Torque from a servo motor reaches the far end of a wheel hub through this shaft. Heights are from its motor end.
- Motor shaft: plain, 18.98 mm, no key, reaching to 26 mm. It is the only support.
- A fixed bore of 60 mm gives room around the motor end, up to 17 mm.
- Lip seal for a 30 mm shaft at 19 to 26 mm; the shaft is pushed through it far end first. Grease lies beyond.
- Needle bearing, 12 mm bore, at 39.5 to 49.5 mm, inside a hollow gear whose bore is then 12.6 mm up to 65 mm.
- Sun gear at 66.1 to 78.3 mm, with an internal involute spline: 18 teeth, module 0.5, 25°, bore 8.4 mm.
- 1.6 Nm, peak 4.8 Nm, at 3,000 rpm, both ways.
- 400 a year.

With no key on the motor shaft, friction has to carry the torque. The hub has a 19 mm ground bore and two crossing slits that leave four fingers, which a standard 24 mm clamp collar squeezes. The slits end at 17.5 mm, short of the 30 mm seal land, and the bore is blind, so grease cannot get through.

The seal land and the 12 mm needle track need a hard surface, so the shaft is turned from 16MnCr5, case-hardened there and ground. A relief at the bottom of the bore lets the grinding wheel run out. The cone after the seal land opens the lip as the shaft is pushed in. On a 30 mm shaft it should start at 27.5 mm or less: a cone that narrows only to 28.4 mm has an edge 0.9 mm too wide, which can catch and cut the lip. So this one narrows to 27.5 mm, over 3.75 mm of length; that is a slope of 18°, within the usual 15 to 30°. The land before it reaches to 27.75 mm, past the seal's end at 26 mm.

Beyond the needles the shaft narrows to 7.4 mm, under the spline's 7.75 mm roots, so the hob runs out freely. This neck is the weakest place: 16 × 4,800 / (π × 7.4³) = 60 MPa at peak. The spline is thinned by 0.05 mm so that the sun can settle between its planets.

CAD program (CadQuery, mm):

```python
"""Input shaft."""

import math
import cadquery as cq

BREAK = 0.5  # edge break and lead-in
SUN_NEEDLES = (12, 16, 10)
INPUT_SEAL = (30, 47, 7)
SHAFT_D = 19
BACKLASH = 0.05
TOOTH_BREAK = 0.3
SPLINE_MODULE = 0.5
SPLINE_TEETH = 18
SPLINE_PRESSURE = 25
SPLINE_D = SPLINE_MODULE * (SPLINE_TEETH + 2)
COLLAR_BORE = 24
COLLAR_W = 15
SLEEVE_DEPTH, SLEEVE_RELIEF_D, SLEEVE_RELIEF_W = 26, 19.5, 2.15  # the motor's shaft stops on the bore's floor
SLIT_W, SLIT_L, COLLAR_STOP_D, SLEEVE_FROM, SLEEVE_END = 1.5, 17.5, 26, 18, 31.5
QUILL_ROOT_D, RACE_FROM, QUILL_FROM, QUILL_D, SPLINE_FROM, INPUT_SHAFT_L, CENTRE_DEPTH = 18, 36, 53, 7.4, 63, 77, 2.5
RUN_PLAY = 0.02  # a shaft under the bore of its hub


def around(radius, angles):
    return [(radius * math.cos(math.radians(a)), radius * math.sin(math.radians(a))) for a in angles]


def bevelled(section):
    """The corners (diameter, z) of a half section, with its chamfers laid out."""
    corners = []
    for k, (d, z, *size) in enumerate(section):
        if not size:
            corners.append((d, z))
            continue
        for other in (section[k - 1], section[(k + 1) % len(section)]):
            share = size[0] / math.hypot((other[0] - d) / 2, other[1] - z)
            corners.append((d + (other[0] - d) * share, z + (other[1] - z) * share))
    return corners


def half_section(section):
    return cq.Workplane("XZ").polyline([(d / 2, z) for d, z in bevelled(section)]).close()


def groove(d, d_other, z, width):
    return half_section([(d, z), (d_other, z), (d_other, z + width), (d, z + width)])


def involute_teeth(teeth, module, pressure, root_d, tip_d, thicker, turn=0):
    """For each tooth, the points of its rising and its falling flank. The first tooth points along turn; thicker is measured on the pitch circle."""
    pitch_r = module * teeth / 2
    base_r = pitch_r * math.cos(math.radians(pressure))
    roll = lambda r: math.tan(a := math.acos(min(base_r / r, 1))) - a
    half = lambda r: math.degrees((math.pi * module / 2 + thicker) / (2 * pitch_r) + roll(pitch_r) - roll(r))
    radii = [(root_d + (tip_d - root_d) * k / 4) / 2 for k in range(5)]
    flank = lambda middle, side: [around(r, [middle + side * half(r)])[0] for r in radii]
    return [(flank(turn + 360 * k / teeth, -1), flank(turn + 360 * k / teeth, 1)[::-1]) for k in range(teeth)]


def toothed(sketch, flanks):
    sketch = sketch.moveTo(*flanks[0][0][0])
    for (rising, falling), (following, _) in zip(flanks, flanks[1:] + flanks[:1]):
        sketch = (
            sketch.spline(rising[1:], includeCurrent=True)
            .radiusArc(falling[0], -math.hypot(*falling[0]))
            .spline(falling[1:], includeCurrent=True)
            .radiusArc(following[0], -math.hypot(*following[0]))
        )
    return sketch.close()


SEAL_LEAD = 1.25  # fall, on the radius, of the cone that opens the seal's lip; the cone is three times as long
HUB_D, SLEEVE_D = COLLAR_BORE - RUN_PLAY, INPUT_SEAL[0]
INPUT_SHAFT_SECTION = [
    (SHAFT_D, 0, BREAK), (HUB_D, 0, TOOTH_BREAK), (HUB_D, COLLAR_W), (COLLAR_STOP_D, COLLAR_W), (COLLAR_STOP_D, SLEEVE_FROM), (SLEEVE_D, SLEEVE_FROM, TOOTH_BREAK),
    (SLEEVE_D, SLEEVE_END - 3 * SEAL_LEAD), (SLEEVE_D - 2 * SEAL_LEAD, SLEEVE_END), (QUILL_ROOT_D, SLEEVE_END), (QUILL_ROOT_D, RACE_FROM, BREAK),
    (SUN_NEEDLES[0], RACE_FROM), (SUN_NEEDLES[0], QUILL_FROM - 1.5),
    (SUN_NEEDLES[0] - 1, QUILL_FROM), (QUILL_D, QUILL_FROM + 1.5), (QUILL_D, SPLINE_FROM - 1), (SPLINE_D, SPLINE_FROM + 1), (SPLINE_D, INPUT_SHAFT_L, BREAK),
    (2 * CENTRE_DEPTH * math.tan(math.radians(30)), INPUT_SHAFT_L), (0, INPUT_SHAFT_L - CENTRE_DEPTH), (0, SLEEVE_DEPTH), (SHAFT_D, SLEEVE_DEPTH)]

spline = involute_teeth(SPLINE_TEETH, SPLINE_MODULE, SPLINE_PRESSURE, SPLINE_MODULE * (SPLINE_TEETH - 2.5), SPLINE_D + 0.1, -BACKLASH)
shaft = half_section(INPUT_SHAFT_SECTION).revolve(360, (0, 0, 0), (0, 1, 0))
relief = groove(SPLINE_D, SLEEVE_RELIEF_D, SLEEVE_DEPTH - SLEEVE_RELIEF_W, SLEEVE_RELIEF_W)
shaft = shaft.cut(relief.revolve(360, (0, 0, 0), (0, 1, 0)))  # the grinding wheel runs out here

slit = cq.Workplane("XY").box(SLEEVE_D, SLIT_W, SLIT_L, centered=(True, True, False))
shaft = shaft.cut(slit).cut(slit.rotate((0, 0, 0), (0, 0, 1), 90))  # two cuts leave four fingers

tooth_spaces = toothed(cq.Workplane("XY").workplane(offset=SPLINE_FROM - 1).circle(SPLINE_D), spline)
shaft = shaft.cut(tooth_spaces.extrude(INPUT_SHAFT_L - SPLINE_FROM + 1))

result = shaft
```
